In a robot's column, two servo motors each drive a reducer through an input gear that runs in oil. Something has to hold a shaft seal between the motor and the oil. The column is ductile iron. From the reducer's side it has a 184 mm bore that ends at a shoulder, where the bore narrows to 180 mm for the motor's register. Measured from that shoulder towards the reducer, 20 mm of the bore is free. The seal is 60 x 80 x 8 mm and must be changeable from the motor's side. It runs on the gear's 60 mm shank. The oil is hardly under pressure. The temperature goes from 10 to 55 °C. Each robot has two of these places, and we build 800 robots a year.

What is missing is a plain ring between an 80 mm seal and a 184 mm bore. I turn it from 6061-T6 bar and press it in, with no screws and no O-ring. Its outside is coated with flange sealant first, because oil can creep along the turning marks of a dry press fit.

The outside is 184.09 mm, so it sits with 0.09 mm of interference. Aluminium grows more than iron: at 55 °C the fit gains about 0.08 mm, and at 10 °C it loses only 0.02. It therefore stays tight over the whole range. A 1 mm chamfer leads it in until it meets the column's shoulder.

It is 14 mm thick, which leaves 6 mm of the free depth. The first 8 mm, on the motor's side, are bored to 80 mm for the seal. The other 6 mm are bored to 70 mm. That makes a 5 mm ledge to push the seal against, and the 60 mm shank still passes with 5 mm all round.

CAD program (build123d, mm):

```python
"""Seal carrier."""

import math
from build123d import *

def outline(points, plane=Plane.XY):
    """A closed sketch through the points; a third number rounds that corner."""
    ends = []
    for a, b, c in zip(points[-1:] + points[:-1], points, points[1:] + points[:1]):
        p, radius = Vector(b[:2]), b[2] if len(b) > 2 else 0
        u, v = (Vector(a[:2]) - p).normalized(), (Vector(c[:2]) - p).normalized()
        half = math.radians(u.get_angle(v)) / 2
        back = radius / math.tan(half)
        ends.append((p + u * back, p + (u + v).normalized() * radius * (1 / math.sin(half) - 1) if radius else None, p + v * back))
    edges = []
    for (start, middle, end), following in zip(ends, ends[1:] + ends[:1]):
        if middle is not None:
            edges.append(Edge.make_three_point_arc(start, middle, end))
        if (following[0] - end).length > 1e-6:
            edges.append(Edge.make_line(end, following[0]))
    face = Face(Wire(edges))
    return plane.from_local_coords(face if face.normal_at().Z > 0 else -face)


def profile(points, plane=Plane.XY):
    """Half a section, as (radius, height) about the plane's normal."""
    return outline(points, Plane(plane.origin, plane.x_dir, -plane.y_dir))


def stepped(*steps, chamfer=0.5, hole=False):
    """(radius, height) along a shaft or a bore from steps (diameter, from, to), with its edges chamfered."""
    points, way = [], 1 if hole else -1
    for k, (d, low, high) in enumerate(steps):
        for z, inward, other in ((low, 1, k - 1), (high, -1, k + 1)):
            exposed = not 0 <= other < len(steps) or (steps[other][0] - d) * way > 2 * chamfer
            points += [(d / 2 + way * chamfer, z), (d / 2, z + inward * chamfer)][::inward] if exposed else [(d / 2, z)]
    return points


def round_section(outside, inside=None):
    return profile(outside + (inside or [(0, outside[0][1]), (0, outside[-1][1])])[::-1])


SEAL_T = 8
MAIN_SEAL = (60, 80)
SEAL_CARRIER_D = 184
SEAL_CARRIER_T = 14
SHRINK = 0.045
SEAL_CARRIER = stepped((SEAL_CARRIER_D + 2 * SHRINK, 0, SEAL_CARRIER_T), chamfer=1), stepped((MAIN_SEAL[1], 0, SEAL_T), (70, SEAL_T, SEAL_CARRIER_T), hole=True)

with BuildPart() as part:
    revolve(round_section(*SEAL_CARRIER), Axis.Z)

result = part.part
```
